Design the rear leg of the lower side frame of a boat's sunshade. Measured from the centre of its lower end, which stands square on a flat foot with a drain under the bore, the upper end lies 106 mm forward and 842 mm up, with its axis leaning 13° forward. A solid 42 mm aluminium bar end is welded on there; its 20 mm spigot will be turned to suit the bore. A 42 mm aluminium rail joins from the front, its axis meeting the leg's 91 mm forward and 784 mm up. A pull on the frame bends the leg sideways with about 510 Nm at the foot. Salt water gets inside. The yearly need is 1000.

Bending at the foot weld sets the section. The outside is 42 mm, to run on into the bar end. With a 3 mm wall, 510 Nm gives 152 MPa; with 5 mm it gives 106 MPa, which is about where welded 6061 yields. So it is 42 x 5 mm 6061-T6 tube, with nothing to spare at that load.

The leg rises straight for 195 mm, then sweeps 16.5° forward on a 1950 mm radius, which is rolled to a template. A short bend of 3.5° back, on a 200 mm radius, sets the final 13°. Between the two lie 65 mm of straight for the bender's clamp, and the rail lands on that straight. The last 20 mm are straight as well, so that the spigot goes in.

One 6 mm vent faces aft just below the spigot. With the drain in the foot, the tube is open at both ends for the anodising baths and for spray.

The model, in FreeCAD:

```python
"""Lower rear leg."""

from math import copysign, radians

import FreeCAD as App
import Part
from FreeCAD import Vector

TUBE_D = 42
LEG_WALL = 5
VENT_D = 6  # every tube is open at both ends, so that the anodising baths are flushed out and spray drains
SPIGOT = 20
END_VENT = SPIGOT + 3.5
LOWER_REAR = [(195, -16.5, 1950), (65, 3.5, 200), (20, 0, 0)]  # feed, angle, radius


def along(table, distance):
    """The place at that distance along a bent tube: z is the heading, and bends go toward x."""
    place = App.Placement()
    for feed, angle, radius in table:
        place = place * App.Placement(Vector(0, 0, min(feed, distance)), App.Rotation())
        distance -= feed
        if distance <= 0:
            break
        if angle:
            arc = radians(abs(angle)) * radius
            centre = copysign(radius, angle)
            bend = App.Rotation(Vector(0, 1, 0), angle * min(distance / arc, 1))
            place = place * App.Placement(Vector(0, 0, 0), bend, Vector(centre, 0, 0))
            distance = max(distance - arc, 0)
    return place


def point(table, distance):
    """The point of the tube's centre line at that distance."""
    return along(table, distance).Base


def length(table):
    return sum(feed + radians(abs(angle)) * radius for feed, angle, radius in table)


edges = []
run = 0
for feed, angle, radius in LOWER_REAR:
    arc = radians(abs(angle)) * radius
    start = point(LOWER_REAR, run)
    end = point(LOWER_REAR, run + feed)
    edges.append(Part.LineSegment(start, end).toShape())
    if angle:
        middle = point(LOWER_REAR, run + feed + arc / 2)
        edges.append(Part.Arc(end, middle, point(LOWER_REAR, run + feed + arc)).toShape())
    run += feed + arc
path = Part.Wire(edges)


def sweep(radius):
    profile = Part.Wire(Part.makeCircle(radius))
    return path.makePipeShell([profile], True, False)


tube = sweep(TUBE_D / 2).cut(sweep(TUBE_D / 2 - LEG_WALL))

# A hole through one wall of the bent tube, near its upper end
vent = Part.makeCylinder(VENT_D / 2, TUBE_D, Vector(0, 0, 0), Vector(1, 0, 0))
vent = vent.transformed(along(LOWER_REAR, length(LOWER_REAR) - END_VENT).toMatrix())

result = tube.cut(vent)
Part.show(result)
```
